We need the front skin of a small underwater robot. It streamlines the hull, guards the water probes and slides off forwards over them.

Measure from the front face of the pressure hull's cap, on the hull axis, x forward. The cap is 110 mm across and 10 thick, with M3 threads at x -5, 30° either side of the keel. At x -15, port and starboard, M3 cap screws with 5.5 mm heads go into the tube after the nose is on. The mid skin is 120 across and ends at x -36.6, with a lip 114.8 across up to x -27.

The probes lie within a 54 mm circle, with tips at x 100. The middle one reaches x 112, and its needle x 147. A 12 mm transducer lies 47.5 below the axis and 9.5 to port, and ends at x 91; a neck of the same thickness comes down to it from the probes at x 44. A foam float, 108 across tapering to 83, fills x 0.5 to 76.

Tips need open flow. A 100 N sideways knock may land at the front end. 40 a year, in the sea.

Open flow and protection pull against each other, so the front is a cage: seven ribs from the rim to one ring. The ribs are 3 mm thick at the waist and 4 to 5 mm at the ends, where a sideways knock bends them most. A quarter of the 100 N on one rib gives 25 x 21.5 / (4 x 5.6²/6) = 26 MPa at the rim and 25 x 21.5 / (5 x 4.6²/6) = 30 MPa at the ring, against about 45 MPa for PA12. The ring ends at x 149, 2 mm past the needle's tip, so in a head-on bump a wall meets the ring first. A cage 5 mm shorter would load its ribs less, but leave the needle 3 mm proud to take the bump itself. A post or stone that fits into the 53 mm ring can still reach the needle.

Skin, ribs and ring are one laser-sintered piece, since joints would fall where the load is.

The 61 mm mouth clears the probes' collars by 3.5 mm all round. For the transducer I cut a 13 mm way along the chin. From x 22 forward it is an open trough, because the wall under it would run out thin. Two upright slots, 6 x 14 mm, let the side screws in. Two countersunk screws hold the nose to the cap, and a small peg inside stops the float from turning.

CAD program (CadQuery, mm):

```python
"""Nose. x points forward, y to port, z up, from the hull's axis; x = 0 lies 114 mm behind the front face of the cap."""

import math
import cadquery as cq

HULL_R = 60
NOSE_SEAM = 78
NOSE = [(NOSE_SEAM, HULL_R), (100, 59.3), (130, 57), (160, 52.7), (180, 48), (195, 43), (205, 38), (213, 32.5)]  # x, radius
NOSE_MOUTH_R = 30.5
RIBS, RIB_T, RIB_END_T, RIB_WAIST, RIB_FLARE_L = 7, 3, 5.5, (220, 246), 11  # the ribs flare into rim and ring
RIB = [(205, 36), (213, 29), (226, 27), (240, 27.5), (258, 27), (261, 28.5), (261, 30), (252, 33), (232, 34.5), (214, 34.5)]  # x, radius
CAGE_RING, RING_EDGE = [(256, 26.7), (263, 26.5), (263, 29.9), (256, 31.4)], 1.3  # x, radius; its edges are rounded, and it ends 2 ahead of the needle's tip
SLOT_W, SLOT_H, SLOT_Z = 6, 14, 1.5
SKIN_BORE_R = 55.3
LAP_L, LAP_R, LAP_PLAY = 10, 57.4, 0.25  # the nose laps over the mid skin's lip
SKIN_SCREW_ANGLES = (240, 300)
FOAM_PLAY = 0.3
NOSE_FOAM_X, NOSE_FOAM = 114.5, [(0, 53.9), (18.5, 53.9), (32.5, 52.2), (45.5, 49.9), (56.5, 47.5), (65.5, 45.1), (75.5, 41.7)]  # along, radius
NOSE_FOAM_L = NOSE_FOAM[-1][0]
NOSE_PEG, NOSE_PEG_D, NOSE_PEG_L = (0, -36), 4.6, 5  # clocks the float
TUBE_REAR = -236
TUBE_L = 340
TUBE_FRONT = TUBE_REAR + TUBE_L
CAP_T = 10
CAP_SCREW_IN = 5
FRONT_FACE = TUBE_FRONT + CAP_T
PROBE_CIRCLE_R = 19
TRANSDUCER_D = 12
TRANSDUCER_TIP = 205
NECK_DROP = 31
NECK_PLAY = 0.5
TROUGH_X = 136  # the chin is open from here on, where its wall would run out thin


def polar(r, angle):
    return r * math.cos(math.radians(angle)), r * math.sin(math.radians(angle))


PROBE_PORTS = [polar(PROBE_CIRCLE_R, 60 * k) for k in range(6)]
NECK_PORT = PROBE_PORTS[5]
CHIN = (NECK_PORT[0], NECK_PORT[1] - NECK_DROP)
NOSE_SCREW_R = 58.5


def countersink(d=3, clear=3.4, depth=12):
    head = 1.13 * d
    return (
        cq.Workplane("XZ")
        .polyline([(0, 2), (head, 2), (head, 0), (clear / 2, clear / 2 - head), (clear / 2, -depth), (0, -depth)])
        .close()
        .revolve(360, (0, 0, 0), (0, 1, 0))
    )


rim_x, shoulder = NOSE[-1][0], NOSE_FOAM_X + NOSE_FOAM_L
room = [(NOSE_FOAM_X + z, r + FOAM_PLAY) for z, r in NOSE_FOAM[::-1]]
inside = [
    (shoulder, NOSE_MOUTH_R),
    *room,
    (NOSE_FOAM_X, SKIN_BORE_R),
    (NOSE_SEAM + LAP_L, SKIN_BORE_R),
    (NOSE_SEAM + LAP_L, LAP_R + LAP_PLAY),
    (NOSE_SEAM, LAP_R + LAP_PLAY),
]
nose = (
    cq.Workplane("XZ")
    .moveTo(*NOSE[0])
    .spline(NOSE[1:], tangents=[(1, 0), (1, -0.85)], includeCurrent=True)
    .threePointArc((rim_x + 0.5, NOSE_MOUTH_R + 0.8), (rim_x - 0.5, NOSE_MOUTH_R))
    .polyline(inside, includeCurrent=True)
    .close()
    .revolve(360, (0, 0, 0), (1, 0, 0))
)

peg = cq.Solid.makeCone(
    NOSE_PEG_D / 2 - 0.1, NOSE_PEG_D / 2 - 0.5, NOSE_PEG_L - 1, cq.Vector(shoulder, *NOSE_PEG), cq.Vector(-1, 0, 0)
)
nose = nose.union(cq.Workplane(obj=peg))

ring = cq.Sketch().polygon([*CAGE_RING, CAGE_RING[0]]).vertices().fillet(RING_EDGE)
nose = nose.union(cq.Workplane("XZ").placeSketch(ring).revolve(360, (0, 0, 0), (1, 0, 0)))

outline = (
    cq.Workplane("XZ")
    .moveTo(*RIB[0])
    .lineTo(*RIB[1])
    .spline(RIB[2:5], includeCurrent=True)
    .lineTo(*RIB[5])
    .lineTo(*RIB[6])
    .spline(RIB[7:], includeCurrent=True)
    .close()
    .extrude(RIB_END_T, both=True)
)
# the flares leave the waist tangentially
flare_h = (RIB_END_T - RIB_T) / 2
flare_r = (RIB_FLARE_L**2 + flare_h**2) / (2 * flare_h)
half_turn = math.atan2(flare_h, RIB_FLARE_L)
mid_x, mid_y = flare_r * math.sin(half_turn), RIB_T / 2 + flare_r * (1 - math.cos(half_turn))
waist = (
    cq.Workplane("XY")
    .moveTo(RIB[0][0] - 1, 0)
    .lineTo(RIB[0][0] - 1, RIB_T / 2)
    .lineTo(RIB_WAIST[0] - RIB_FLARE_L, RIB_END_T / 2)
    .threePointArc((RIB_WAIST[0] - mid_x, mid_y), (RIB_WAIST[0], RIB_T / 2))
    .lineTo(RIB_WAIST[1], RIB_T / 2)
    .threePointArc((RIB_WAIST[1] + mid_x, mid_y), (RIB_WAIST[1] + RIB_FLARE_L, RIB_END_T / 2))
    .lineTo(RIB[5][0] + 1, RIB_T / 2)
    .lineTo(RIB[5][0] + 1, 0)
    .mirrorX()
    .extrude(HULL_R)
)
rib = outline.intersect(waist)
for k in range(RIBS):
    nose = nose.union(rib.rotate((0, 0, 0), (1, 0, 0), k * 360 / RIBS))

nose = nose.cut(
    cq.Workplane("XZ")
    .center(TUBE_FRONT - CAP_SCREW_IN, SLOT_Z)
    .slot2D(SLOT_H, SLOT_W, 90)
    .extrude(HULL_R + 1, both=True)
)

# the transducer passes here, and its neck lies in the trough
nose = nose.cut(
    cq.Workplane("YZ", origin=(FRONT_FACE, *CHIN))
    .circle(TRANSDUCER_D / 2 + NECK_PLAY)
    .extrude(TRANSDUCER_TIP - FRONT_FACE)
)
nose = nose.cut(
    cq.Workplane("XY", origin=((TROUGH_X + TRANSDUCER_TIP) / 2, *CHIN))
    .slot2D(TRANSDUCER_TIP - TROUGH_X, TRANSDUCER_D + 2 * NECK_PLAY)
    .extrude(-2 * TRANSDUCER_D)
)

screw = countersink().translate((FRONT_FACE - CAP_T / 2, 0, NOSE_SCREW_R))
for a in SKIN_SCREW_ANGLES:
    nose = nose.cut(screw.rotate((0, 0, 0), (1, 0, 0), a - 90))

result = nose
```
